A gramophone's soundbox hangs on a hollow neck that swivels on the end of the tone arm. Design the neck.

- The swivel's axis and the soundbox's axis are parallel, 64 mm apart. Both connect on the same side. Distances below run along them from the tone arm's centre line.
- Swivel ring: bore 16.1 mm, from 11 to 33 mm.
- Soundbox: a rubber sleeve of 15.8 mm bore, from 14.2 to 23.2 mm, with a metal floor at 14.2, which has a 14 mm hole for the air, and a collar that ends at 29.2.
- An M2.5 screw in the collar, at 26.2 mm, fixes the soundbox's angle. It enters from above, 6 degrees toward the swivel.
- The case wall is 88 mm away when parked.
- Lifting pulls with 10 N at the soundbox.
- Air must pass smoothly. The neck's weight adds to the needle's pressure, so keep it low.

3,000 a year, handled and seen.

Two parallel ends on the same side make a U. It is one piece of 16 x 0.8 mm brass tube, bent through 180 degrees at a radius of 32 mm. That is twice the tube's diameter, which bends over a mandrel without creasing, so the 14.4 mm bore stays smooth.

The bend starts at 40 mm, beyond both the ring and the collar, so both sit on straight tube. Its far side reaches 80 mm and clears the wall by 8 mm. The swivel end starts at 11 mm, flush with its ring, to which it is soldered. The other end stops at 14.7 mm, 0.5 mm short of the soundbox's floor, so metal does not touch there. The rubber sleeve grips it with 0.2 mm of stretch.

A 2.7 mm hole admits the screw that keys the angle.

Strength is no issue: 10 N x 64 mm on a section modulus of 138 mm³ is 5 MPa. The thin wall keeps the neck to about 50 g. It is nickel-plated.

CAD program (CadQuery, mm):

```python
"""Neck. Z runs along the swivel's axis from the tone arm's centre line, X toward the soundbox; +Y is up when both axes are at one height."""

from math import asin, cos, degrees, radians, sin
import cadquery as cq


def polar(radius, angle):
    return radius * cos(radians(angle)), radius * sin(radians(angle))


TABLE_Z = 106
FELT_T = 2.5
RECORD_T = 2
ARM_Z = 133
NECK_D = 16
NECK_WALL = 0.8
NECK_R = 32
NECK_LEG = 40
FERRULE_START = 11
BOX_BACK = 3.5
BOX_BOSS_L = 15
BOX_HALF = 2.2
PIVOT_Z = 8.5
CHUCK_X = (31, 47)
NEEDLE_L = 16
NEEDLE_IN = 7
NEEDLE_ANGLE = 60
NEEDLE_REACH = CHUCK_X[1] - NEEDLE_IN + NEEDLE_L
PLAY = degrees(asin((TABLE_Z + FELT_T + RECORD_T + NEEDLE_REACH * sin(radians(NEEDLE_ANGLE)) - ARM_Z) / (2 * NECK_R)))

NECK_END = PIVOT_Z + BOX_HALF + BOX_BACK + 0.5

# a screw here enters the neck and fixes the needle's angle
KEY_ANGLE = 180 - NEEDLE_ANGLE - PLAY
KEY_Z = PIVOT_Z - (3 - BOX_HALF - BOX_BACK - BOX_BOSS_L)
key_x, key_y = polar(NECK_D / 2 + 0.5, KEY_ANGLE)
NECK_KEY = cq.Plane(
    origin=(2 * NECK_R + key_x, key_y, KEY_Z),
    xDir=(0, 0, 1),
    normal=(*polar(1, KEY_ANGLE), 0),
)

path = (
    cq.Workplane("XZ")
    .moveTo(0, FERRULE_START)
    .lineTo(0, NECK_LEG)
    .threePointArc((NECK_R, NECK_LEG + NECK_R), (2 * NECK_R, NECK_LEG))
    .lineTo(2 * NECK_R, NECK_END)
)

neck = (
    cq.Workplane("XY", origin=(0, 0, FERRULE_START))
    .circle(NECK_D / 2)
    .circle(NECK_D / 2 - NECK_WALL)
    .sweep(path)
)

key_hole = cq.Workplane(NECK_KEY).circle(2.7 / 2).extrude(-(3 + 0.5))

result = neck.cut(key_hole)
```
